Background: a small tracked vehicle carries its wheels on fixed axles that pass right through a welded hull. This part sets each wheel's distance from the hull.

Requirements, measured outward from the hull's side plate:
- It fills the gap from the plate (0) to the inner ring of a 6204 bearing (24 mm).
- The plate is 6 mm aluminium, softened by welding to a yield of about 90 MPa, with a 22.25 mm hole.
- The axle is 22 mm thick, then steps down to 20 mm. The step lies nominally at 1 mm, but the welded hull may be 2 mm out on each side, so it can lie anywhere from -1 to 3 mm.
- A bolt in the axle's end clamps bearing, spacer and plate with up to 10 kN. The clamping must never land on the axle's step.
- From 13 mm outward a cover with a 30 mm bore turns round it.
- 40 a year.

What matters here is where the clamping force goes. If the spacer sat on the axle's step, a narrow hull would be left loose. So its inner end has a recess, 22.3 mm across and 4 mm deep. The step can stand 3 mm proud and still have 1 mm of room, and the spacer always bears on the plate.

Outside it is 28 mm: 1 mm clear of the turning cover all round, and wide enough to press on the bearing's inner ring. The ring that bears on the plate, less its chamfers, is about 178 mm². At 10 kN that gives 56 MPa, which the softened aluminium stands.

The bore is 20.2 mm, to slide over the journal, and the length is 24 mm. It is turned from C45 bar and blackened; every surface is round, so one lathe does it all.

The model, in CadQuery:

```python
"""Axle spacer. It bears on the side plate; the axle's shoulder lies free in its recess."""

import cadquery as cq

LEAD_IN = 0.5  # chamfer on both edges of the outer end
HULL_HALF = 190
WHEEL_Y = 211
AXLE_D = 22
SPACER_RECESS = 4
HUB_BEARINGS = (3, 36)


length, recess = WHEEL_Y + HUB_BEARINGS[0] - HULL_HALF, AXLE_D / 2 + 0.15

result = (
    cq.Workplane("XY")
    .circle(14)
    .circle(10.1)
    .extrude(length)
    .cut(cq.Workplane("XY").circle(recess).extrude(SPACER_RECESS))
    .faces("<Z")
    .edges()
    .chamfer(0.3)
    .faces(">Z")
    .edges()
    .chamfer(LEAD_IN)
)
```
